Please design the face of a toy robot: the metallic-looking plate below its dark visor. 200,000 a year, no load beyond a child's fingers and a fall.

It lies in a pocket in the front of the helmet. The datum is a 3.1 mm hole in the pocket's flat floor; x is across, y up, and depth counts forward from the floor. At the floor, the pocket's edge runs 0.12 mm outside the line through (±3.8, 4.7), (±9.9, 8.9), (±9.9, 6.1), (±8.6, 2.5), (±6, −5.1), (±2.2, −5.1) and (±2, −3.7). The floor is 1.6 mm thick there; the hole goes right through it, and the space behind is free.

The visor fills the V above. Its front is a wedge, 6.1 mm deep across x ±4, and slopes back to 0.1 mm at x ±12. The face should read as one form with it, standing slightly proud.

A metallic colour on a small, detailed piece calls for paint, so this is an ABS moulding, sprayed gold before it goes into the helmet. That also keeps overspray off the visor.

The outline follows the pocket with 0.12 mm all round at the floor. Draft opens the gap toward the front, which leaves room for the paint. The front repeats the visor's wedge 0.9 mm further forward: 7 mm deep across the middle 8 mm, then falling away to both sides. The visor's lower edge is thus set back behind the face and protected.

At 7 mm the middle would sink if it were solid. A hollow from behind leaves a 1.6 mm wall there. A peg through the hollow, about 3.0 mm thick at the floor, reaches 2.4 mm past it, right through the 3.1 mm hole, and centres the plate for gluing. A solid peg would be 3.1 mm thick where it meets the 1.6 mm wall, about twice the wall, and could leave a sink mark in the middle of the front, where metallic paint shows it. So the peg has a 1.6 mm hole from its end, 7.8 mm deep, which is as far as the hollow goes. That leaves a ring 0.7 mm thick at the end and 0.85 mm at the wall, about half the wall's thickness. Two grooves, 0.4 mm deep, run across the plate and slant up over both cheeks. The mould opens fore and aft, with no slides.

The model, in FreeCAD:

```python
"""Face. x across, y up, z forward; the centre of the hole in the pocket's floor lies at (0, 281.5, 20)."""

import math
import FreeCAD as App
import Part
from FreeCAD import Vector

WALL = 1.6
DRAFT = 1.0
PIN_DRAFT = 0.6
GLUE_PEG = 3.0


def sym(half):
    """A whole outline from its +x half."""
    return half + [(-x, y) for x, y in reversed(half)]


FACE_Z = 20.0
FACE = sym([(3.8, 286.2), (9.9, 290.4), (9.9, 287.6), (8.6, 284), (6, 276.4), (2.2, 276.4), (2, 277.8)])
PROW = [(-12, 19), (12, 19), (12, 21), (4, 27), (-4, 27), (-12, 21)]


def outline(points, z, inset=0.0):
    """A closed wire at height z, moved in by inset. The points run clockwise."""
    at = [Vector(x, y, z) for x, y in points]
    inward = [(b - a).normalize().cross(Vector(0, 0, 1)) for a, b in zip(at, at[1:] + at[:1])]
    corners = []
    for k, p in enumerate(at):
        m, n = inward[k - 1], inward[k]
        corners.append(p + (m + n) * (inset / (1 + m.dot(n))))
    return Part.makePolygon(corners + corners[:1])


def taper(height, draft=DRAFT):
    return abs(height) * math.tan(math.radians(draft))


def pad(points, z0, z1, draft=DRAFT):
    """A drafted block that narrows from z0 to z1."""
    if not draft:
        return Part.Face(outline(points, z0)).extrude(Vector(0, 0, z1 - z0))
    return Part.makeLoft([outline(points, z0), outline(points, z1, taper(z1 - z0, draft))], True, True)


def peg(x, y, d, z0, z1, edge=0.0, draft=PIN_DRAFT):
    """A round pin or hole, d across at z0, that narrows toward z1, where its edge is rounded."""
    pin = Part.makeCone(d / 2, d / 2 - taper(z1 - z0, draft), abs(z1 - z0), Vector(x, y, z0), Vector(0, 0, z1 - z0))
    if edge:
        pin = pin.makeFillet(edge, [e for e in pin.Edges if abs(e.CenterOfMass.z - z1) < 1e-4])
    return pin


def prow(lift=0.0):
    """The face's wedge shape, from chin to brow."""
    profile = Part.makePolygon([Vector(x, 265, z) for x, z in PROW + PROW[:1]])
    wedge = Part.Face(profile).extrude(Vector(0, 35, 0))
    ridges = [e for e in wedge.Edges if abs(e.CenterOfMass.z - 27) < 1e-4 and abs(e.CenterOfMass.x) > 1]
    return wedge.makeFillet(1.5, ridges).translated(Vector(0, 0, lift))


part = prow().common(pad(FACE, FACE_Z, 30))

# recesses that follow the curved skin
for y in (285.3, 284):
    groove = pad(sym([(4, y), (11, y + 4.6), (11, y + 4.2), (4.1, y - 0.4)]), 21, 30, draft=0)
    part = part.cut(groove.cut(prow(-0.4)))

part = part.cut(prow(-WALL).common(pad(sym([(6.4, 284.6), (4.8, 279.2)]), FACE_Z - 1, 30)))
part = part.fuse(peg(0, 281.5, GLUE_PEG + 0.15, 26, FACE_Z - 2.4, 0.4)).removeSplitter()
part = part.cut(peg(0, 281.5, 1.6, FACE_Z - 2.5, FACE_Z + 7 - WALL))  # cores the peg, against a sink mark in the front

result = part
Part.show(result)
```
